Cover the front of a tow tractor, from its skirt to its deck, in a shape that looks finished and comes off for service from outside. x is from the nose, y from the centre line, z from the ground.

- Skirt: top edge at z 244, rising to 256 round the corners.
- Side plates: front edges sloping up from x 234, z 256 to x 388, z 304, then upright to z 450, then leaning back to x 414 at z 890.
- The crossbar's arms pass at y ±430; stay inside them.
- A steering cover, 252 wide, comes through the middle from z 694 up.
- Brackets with M5 threads wait at y ±250, z 832. Two upright tabs at y ±50, z 258, with a low plate ahead of them, can hold the lower edge.
- A trim panel, 424 wide and 357 high, is to lie sunk in the front.

A bumper takes the knocks. We make 150 a year, and the mould may cost €8,000 at most.

A shell this large with curved corners can't be folded, and an injection mould would far exceed the budget. So it is vacuum formed in ABS over a single mould, trimmed and painted. The wall is 4 mm.

The side walls have 1.5° of draft so that the shell leaves the mould. The widest part stands at y ±428, 2 mm inside the crossbar's arms. The trimmed edge also keeps 2 mm from skirt and side plates, so painted edges don't rub.

The front has a recess for the trim panel, with sloping sides. An opening 254 wide, from z 692 up, lets the steering cover through with 1 mm at each side.

The lower edge drops between the two tabs and the plate ahead of them. Only two screws are then needed, in 5.5 mm holes at z 832, reached from the front. For service the steering cover comes off first, by its own two screws, one in each side. While it is on, the hood can rise only 2 mm, and it must rise 16 mm to clear the plate, whose top is at z 262.

The part in CadQuery (millimetres):

```python
"""Hood."""

import math
import cadquery as cq

LEFT = (0, -1, 0)
HANDS = (-1, 1)
CLEAR = {3: 3.4, 4: 4.5, 5: 5.5, 6: 6.6, 8: 9, 10: 11, 16: 17.5}  # ISO 273 medium


def sin(angle):
    return math.sin(math.radians(angle))


def cos(angle):
    return math.cos(math.radians(angle))


def tan(angle):
    return math.tan(math.radians(angle))


HALF = 430
SKIRT_TOP = 244
SKIRT_RISE = 12
HOOD_T, HOOD_TOP, HOOD_DRAFT = 4, 882, 1.5
HOOD_FRONT = [(126, 200), (147, 440), (179, 682), (284, 736), (331, 895)]
HOOD_CORNER = [(224, 200), (227, 420), (239, 640), (294, 712), (350, 895)]
HOOD_RADII, HOOD_TURNS = (0, 900, 42, 50, 0), (47, 44, 36, 22, 12)  # at each point: its radius, and how far the corner facet is turned from the front
HOOD_FRONT_Y, HOOD_SIDE_Y, HOOD_CREASE, OPENING_R = 336, 428, 18, 6.5
HOOD_TRIM = [(100, SKIRT_TOP + 2), (134, SKIRT_TOP + 2, 20), (218, SKIRT_TOP + SKIRT_RISE + 2, 20), (233.6, SKIRT_TOP + SKIRT_RISE + 2, 20), (386, 305.5, 56), (386, 450, 2000), (411.5, HOOD_TOP), (100, HOOD_TOP)]
HOOD_SCREWS = (250, 832)
INSET_FOOT = (147, 330)
INSET_TILT = 6.2
INSET_HALF = [(0, 0, 600), (14, 160, 50), (360, 215, 4)]  # up its face, half width
RECESS = [(0, 0), (2.5, 0), (10, 4), (20, 7.2), (45, 13.5)]  # round the inset: outward, forward
COVER_HALF = 126
COVER_FOOT = 694


def shifted(points, amounts):
    """An open line's corners, moved to its right."""
    ways = [(cq.Vector(*b[:2]) - cq.Vector(*a[:2])).normalized() for a, b in zip(points, points[1:])]
    rights = [cq.Vector(w.y, -w.x) for w in (ways[0], *ways, ways[-1])]
    return [(cq.Vector(*p[:2]) + (a + b) * (d / (1 + a.dot(b)))).toTuple()[:2] for p, a, b, d in zip(points, rights, rights[1:], amounts)]


def outline(workplane, corners):
    """A polygon with rounded corners (u, v, radius)."""
    points = [cq.Vector(*c[:2]) for c in corners]
    for k, (p, corner) in enumerate(zip(points, corners)):
        radius = corner[2] if len(corner) > 2 else 0
        a, b = (points[k - 1] - p).normalized(), (points[(k + 1) % len(points)] - p).normalized()
        half = math.degrees(a.getAngle(b)) / 2
        start = p + a * (radius / tan(half))
        workplane = workplane.lineTo(start.x, start.y) if k else workplane.moveTo(start.x, start.y)
        if radius:
            middle = p + (a + b).normalized() * (radius / sin(half) - radius)
            end = p + b * (radius / tan(half))
            workplane = workplane.threePointArc((middle.x, middle.y), (end.x, end.y))
    return workplane.close()


def ruled_loft(outlines):
    return cq.Workplane(obj=cq.Solid.makeLoft([o.val() for o in outlines], True))


def on_line(line, z):
    """The station at which a rising line passes the height z, and its lean from upright there."""
    a, b = next((a, b) for a, b in zip(line, line[1:]) if a[1] <= z <= b[1])
    return a[0] + (b[0] - a[0]) * (z - a[1]) / (b[1] - a[1]), math.degrees(math.atan2(b[0] - a[0], b[1] - a[1]))


def leaning(x, z, lean):
    """A face that looks forward and leans back; u runs to the left, v up it."""
    return cq.Plane((x, 0, z), LEFT, (-cos(lean), 0, sin(lean)))


def hood_face(z):
    x, lean = on_line(HOOD_FRONT, z)
    return leaning(x, z, lean)


INSET = leaning(*INSET_FOOT, INSET_TILT)


def lofted_shell(stations, draft, pivot):
    """A body through side profiles (half width, share of the draft, corners), the same to left and right."""
    outlines = []
    for hand in HANDS:
        for y, share, corners in stations[::hand]:
            lean = draft * share
            plane = cq.Plane((0, hand * (y - pivot * tan(lean)), 0), (cos(lean), hand * sin(lean), 0), (hand * sin(lean), -cos(lean), 0))
            outlines.append(outline(cq.Workplane(plane), corners))
    return ruled_loft(outlines)


def inset_outline(grow, top):
    half = [*INSET_HALF[:-1], (top, INSET_HALF[-1][1] + (top - INSET_HALF[-1][0]) * 0.16, INSET_HALF[-1][2])]
    line = [(y, v, r) for v, y, r in [*reversed(half), *[(v, -y, r) for v, y, r in half[1:]]]]
    return [(*p, c[2] + grow * (0 < k < len(line) - 1)) for k, (p, c) in enumerate(zip(shifted(line, [-grow] * len(line)), line))]


def hood_body(wall=0):
    """The hood as a solid; with a wall, the room inside it."""
    def profile(line, setbacks):
        corners = [(*p, r and r + s * (1 if k == 3 else -1)) for k, (p, r, s) in enumerate(zip(shifted(line, setbacks), HOOD_RADII, setbacks))]
        return [*corners, (470 + wall, corners[-1][1]), (470 + wall, corners[0][1])]

    def crease(r, turn, angle):
        """How far a fillet between two faces, and the first face beyond it, stand from their corner along the second."""
        on_arc = min(angle, turn)
        return r * tan(turn / 2) - (r - wall) * (sin(on_arc) + (cos(on_arc) - cos(angle)) / tan(turn))

    facet = [tuple(a + (b - a) * 0.1 for a, b in zip(p, q)) for p, q in zip(HOOD_FRONT, HOOD_CORNER)]
    blend = 0.1 * (HOOD_SIDE_Y - HOOD_FRONT_Y)
    stations = [(HOOD_FRONT_Y - blend, 0, profile(HOOD_FRONT, [wall] * len(facet))),
                (HOOD_FRONT_Y - wall / 4, 0, profile(HOOD_FRONT, [blend / 4 * tan(turn) + wall for turn in HOOD_TURNS])),
                (HOOD_FRONT_Y + blend - wall / 2, 0.1, profile(facet, [wall / cos(turn) - wall / 2 * tan(turn) for turn in HOOD_TURNS]))]
    for angle in range(75, -1, -15):
        stations.append((HOOD_SIDE_Y - HOOD_CREASE + (HOOD_CREASE - wall) * cos(angle), 1, profile(HOOD_CORNER, [crease(HOOD_CREASE, 90 - turn, angle) for turn in HOOD_TURNS])))
    recess = ruled_loft([
        outline(cq.Workplane(INSET).workplane(offset=height), inset_outline(grow, 400))
        for grow, height in shifted(RECESS, [wall] * len(RECESS))[1:]
    ])
    return lofted_shell(stations, HOOD_DRAFT, 400).cut(recess)


def make_hood():
    trim = outline(cq.Workplane("XZ", origin=(0, HALF + 10, 0)), HOOD_TRIM).extrude(2 * (HALF + 10))
    foot, top = COVER_FOOT - 2, HOOD_TOP + 20
    opening = (
        cq.Workplane("YZ", origin=(100, 0, (foot + top) / 2))
        .rect(2 * (COVER_HALF + 1), top - foot)
        .extrude(300)
        .edges("|X")
        .fillet(OPENING_R)
    )
    screws = (
        cq.Workplane(hood_face(HOOD_SCREWS[1]))
        .pushPoints([(-HOOD_SCREWS[0], 0), (HOOD_SCREWS[0], 0)])
        .circle(CLEAR[5] / 2)
        .extrude(-2 * HOOD_T)
    )
    return hood_body().cut(hood_body(HOOD_T)).intersect(trim).cut(opening).cut(screws)


result = make_hood()
```
